- Outer part of a prosthetic thumb; it presses things against the index finger. Datum: bending axis, z along the thumb, y toward the pad, the side that closes on the fingers.
- It is carried by a metal spine 10 wide, y -3.9 to 0.6, ending at z 36.
- A motor, 10 mm across at y -9.3, runs from z 13 to 57. It must not carry load. Its flat lead, 4.2 x 0.7, leaves the far end and has to come back past the spine.
- Two M2 screws at y 0, z 10.3 enter the gear case's side faces, 5 mm from the middle, and can clamp something there.
- The thumb's base, two shells, ends at z 24.5, 21.6 wide, y -17 to 5.5, with a neck to z 34.5 that stands only below y -6.75. Beside the gear case the base is open out to 6.6 mm from the middle: y -5.25 to 2.75 from z 6.8, and y -6.75 to 2.75 from z 11.5.
- The end must lie 78 mm from the axis to meet the index finger.
- Load: 38 N at the end. It must grip smooth things.
- 100 a year.

With a motor in the middle of it, this part is a hollow shell that has to pass its load to the spine alone. Printed PA12 makes shell and inner seat in one piece. A sprayed rubber skin gives the grip.

The seat wraps the spine from z 15 to its end at 36, with 0.1 mm of play. 38 N at the end gives 2 N m about the seat's middle, roughly 140 N at each end of it. The seat is open toward the motor, which stands in a way of its own, 11.6 mm across, and touches nothing.

A groove 4.6 mm wide behind the spine brings the lead back.

To keep the part from sliding off, two tongues 1.6 mm thick run down the gear case to z 7.3. The screws at z 10.3 pass through them and clamp them. Their ends are chamfered to find the way in.

The wall is 1.9 mm, and 1.3 where it slips over the neck. Beyond the neck the motor's way cuts into it on the nail's side, and leaves 1.4 mm there, falling to 1.1 at the motor's far end.

CAD program (CadQuery, mm):

```python
"""Thumb tip. It slides onto the spine and over the shells' neck, and stays clear of the motor. The shells' two screws clamp its tongues on the gear case."""

import math
import cadquery as cq

MOTOR = (10, 44, -13)  # diameter, length, height of its face; in the thumb the drive is turned over, so its heights change sign
CASE_W = 10
THUMB_SCREW_Z = 10.3
TONGUE_T, TONGUE_Y, TONGUE_END, TONGUE_LEAD_IN = 1.6, (-5, 2.5), 7.3, 0.4  # the thumb's tip reaches down to the shells' screws
DRUM_W = 20
THUMB_SEAM = 24.5
THUMB_NECK = 10
NECK_WALL = 1.3
THUMB_WALL = 1.9
THUMB_SCREW_HOLE = 2.3
THUMB_LEAD_W = 4.6
THUMB_LEAD_H = 1.2
SPINE_Y = (-3.9, 0.6)
SPINE_END = 36
SPINE_PLAY, SPINE_SEAT_Y, SPINE_SEAT_Z, SPINE_SEAT_LIP = 0.1, -6.5, 15, 1.7  # the tip's seat on it
MOTOR_ROOM_D, MOTOR_ROOM_Y = 11.6, -9.6  # in the tip
NECK_ROW = (-10.8, 10.8, -17, 5.5, 2.6)
THUMB_TIP_ROWS = ((THUMB_SEAM + 0.3, -10.8, 10.8, -17, 5.5, 2.6), (39, -10.4, 10.4, -16.8, 3.7, 2.6), (54, -10.2, 10.2, -16.7, 2.2, 2.6), (63, -10.2, 10.2, -16, 1.7, 2.6),
                  (69, -10, 10, -14.7, 1, 2.5), (73.5, -8.8, 8.8, -12.9, -2.4, 2.4), (76.8, -6.2, 6.2, -11.3, -5.8, 2.2), (78.3, -2, 2, -9.6, -8.2, 2))


def polar(r, angle):
    return r * math.cos(math.radians(angle)), r * math.sin(math.radians(angle))


def block(x, y, z):
    """A box between two values on each axis."""
    return cq.Workplane("XY").box(x[1] - x[0], y[1] - y[0], z[1] - z[0], centered=False).translate((x[0], y[0], z[0]))


def eased(rows):
    """Rows on curves that pass through the given ones and never overshoot: gives the row at any share of their run."""
    steps = [math.hypot(b[0] - a[0], max(abs(v - u) for u, v in zip(a[1:], b[1:]))) for a, b in zip(rows, rows[1:])]
    rates = [[(v - u) / h for u, v in zip(a, b)] for a, b, h in zip(rows, rows[1:], steps)]
    slopes = [rates[0], *([2 * p * q / (p + q) if p * q > 0 else 0 for p, q in zip(a, b)] for a, b in zip(rates, rates[1:])), rates[-1]]

    def row(share):
        s, k = share * sum(steps), 0
        while k < len(steps) - 1 and s > steps[k]:
            s, k = s - steps[k], k + 1
        t, h = s / steps[k], steps[k]
        return [(1 + 2 * t) * (1 - t) ** 2 * a + t * (1 - t) ** 2 * h * p + t * t * (3 - 2 * t) * b + t * t * (t - 1) * h * q
                for a, b, p, q in zip(rows[k], rows[k + 1], slopes[k], slopes[k + 1])]

    return row


def even(rows, count):
    return [eased(rows)(k / (count - 1)) for k in range(count)]


def row_at(rows, z):
    """The eased row at that place along the link."""
    row, low, high = eased(rows), 0, 1
    for _ in range(30):
        low, high = ((low + high) / 2, high) if row((low + high) / 2)[0] < z else (low, (low + high) / 2)
    return [z, *row(low)[1:]]


def ring(row, count=24, grow=0):
    """Points round one section: a superellipse."""
    z, x0, x1, y0, y1, fullness = row
    points = []
    for k in range(count):
        u, v = polar(1, 75 + 360 * k / count)
        reach = (abs(u) ** fullness + abs(v) ** fullness) ** (-1 / fullness)
        x, y = (x0 + x1) / 2 + ((x1 - x0) / 2 + grow) * u * reach, (y0 + y1) / 2 + ((y1 - y0) / 2 + grow) * v * reach
        points.append(cq.Vector(x, y, z))
    return points


def skin(rings, ruled=False):
    """One smooth solid through rings of points."""
    wires = [cq.Wire.assembleEdges([cq.Edge.makeSpline(r, periodic=True, parameters=list(range(len(r) + 1)))]) for r in rings]
    return cq.Workplane(obj=cq.Solid.makeLoft(wires, ruled))


def limb(rows, count=20, grow=0):
    return skin([ring(row, grow=grow) for row in even(rows, count)])


start, end = THUMB_TIP_ROWS[0][0], THUMB_SEAM + THUMB_NECK
tongue_x = (CASE_W / 2, CASE_W / 2 + TONGUE_T)
spine_w = CASE_W + 2 * SPINE_PLAY
mouth_w = CASE_W - 2 * SPINE_SEAT_LIP

core = limb([row_at(THUMB_TIP_ROWS, z) for z in (start, end, 45)], 4, grow=-NECK_WALL / 2)
cheeks = block((THUMB_LEAD_W / 2, tongue_x[1]), (SPINE_SEAT_Y, TONGUE_Y[1]), (SPINE_SEAT_Z, start + 2)).mirror("YZ", union=True)
seat = (  # round the spine, open toward the motor and with a groove for its lead
    block((-DRUM_W, DRUM_W), (SPINE_SEAT_Y, 10), (start + 0.5, SPINE_END + 2))
    .intersect(core)
    .union(cheeks)
    .cut(block((-spine_w / 2, spine_w / 2), (SPINE_Y[0] - SPINE_PLAY, SPINE_Y[1] + SPINE_PLAY), (0, 40)))
    .cut(block((-THUMB_LEAD_W / 2, THUMB_LEAD_W / 2), (SPINE_Y[1], SPINE_Y[1] + THUMB_LEAD_H), (0, 40)))
    .cut(block((-mouth_w / 2, mouth_w / 2), (SPINE_Y[0] - MOTOR[0], SPINE_Y[0]), (0, 40)))
)

tongues = (
    block(tongue_x, TONGUE_Y, (TONGUE_END, SPINE_SEAT_Z))
    .faces("<Z").edges("|Y").chamfer(TONGUE_LEAD_IN)
    .mirror("YZ", union=True)
)

motor_room = cq.Workplane("XY", origin=(0, MOTOR_ROOM_Y, -MOTOR[2])).circle(MOTOR_ROOM_D / 2).extrude(MOTOR[1] + 0.5)
screw_hole = cq.Workplane("YZ", origin=(0, 0, THUMB_SCREW_Z)).circle(THUMB_SCREW_HOLE / 2).extrude(DRUM_W, both=True)

tip = (
    limb(THUMB_TIP_ROWS, 28)
    .cut(limb(((THUMB_SEAM - 2, *NECK_ROW), (end + 0.3, *row_at(THUMB_TIP_ROWS, end)[1:])), 2, grow=-NECK_WALL))
    .cut(limb([row_at(THUMB_TIP_ROWS, z) for z in (end - 1, 45, 58, 68)], 6, grow=-THUMB_WALL))
    .union(seat)
    .union(tongues)
    .cut(motor_room)
    .cut(screw_hole)
)

result = tip
```
